In the exhaust room of a two-channel gripper, two air jets blow straight at each other. A stack of two of these parts has to keep them apart and quieten them.

Datum: the centre line between the jets, at X 0, Y 0.

- Room: X ±18.5 mm, Y -23.4 to 31 mm, corner radius 3.5 mm, 15.5 mm high.
- Jets enter from both X sides at Y 0, each through a way 14 mm wide, at about 440 L/min.
- Air leaves through 4 mm floor holes at 6 mm pitch, in columns at X ±3, ±9 and ±15. At least 350 mm² of them must stay open; the rows from Y -15 to 15 have six holes each, the row at Y 21 has four, and the end rows at Y -21 and 27 have four and two.
- A soft roof pad, 6 mm thick when free, rests on the stack and needs support at both Y ends.
- Oil mist and carton dust; no fasteners.
- 1,000 a year.

An I-shape does both jobs. The middle web, 6 mm wide, stands between the jets, and the two end bars, also 6 mm, line the short walls and carry the roof pad. Between the bars each side is open for 42.4 mm, so the 14 mm jet ways stay clear.

The web covers half of each hole at X ±3, and the bars cover the end rows. What remains is about 33 holes' worth, 33 x 12.57 = 415 mm², less a little at the rounded inner corners, which is above the 350 mm² asked.

I cut it from 6 mm felt on a steel-rule die. Two baffles and the pad stand 18 mm free in 15.5 mm, so the squeeze holds them in place. The outer corners follow the room at 3.5 mm radius, and the bar tips beside the openings are rounded to 1 mm.

CAD program (CadQuery, mm):

```python
"""Silencer baffle."""

import cadquery as cq

SIDES = {"A": -1, "B": 1}


def both_lobes(*points):
    return [(side * x, y) for side in SIDES.values() for x, y in points]


CELL_R = 3.5
PLENUM_W = 37
PLENUM_FRONT = -23.4
PLENUM_BACK = 31
FELT_T = 6
BAFFLE_W = 6


def plenum(height):
    """The room over the grille that both ejectors exhaust into."""
    return (
        cq.Workplane("XY")
        .center(0, (PLENUM_FRONT + PLENUM_BACK) / 2)
        .rect(PLENUM_W, PLENUM_BACK - PLENUM_FRONT)
        .extrude(height)
        .edges("|Z")
        .fillet(CELL_R)
    )


def make_silencer_baffle():
    """Two of them stand between the two jets, line the ends of the plenum and keep the pad up against the cover."""
    recesses = (
        cq.Workplane("XY")
        .pushPoints(both_lobes(((BAFFLE_W + PLENUM_W) / 2, (PLENUM_FRONT + PLENUM_BACK) / 2)))
        .rect(PLENUM_W, PLENUM_BACK - PLENUM_FRONT - 2 * BAFFLE_W)
        .extrude(FELT_T)
        .edges("|Z")
        .fillet(CELL_R)
    )
    return (
        plenum(FELT_T)
        .cut(recesses)
        .edges("|Z")
        .filter(
            lambda e: abs(e.Center().x) > PLENUM_W / 2 - 0.01
            and PLENUM_FRONT + CELL_R + 1 < e.Center().y < PLENUM_BACK - CELL_R - 1
        )
        .fillet(1)
    )


result = make_silencer_baffle()
```
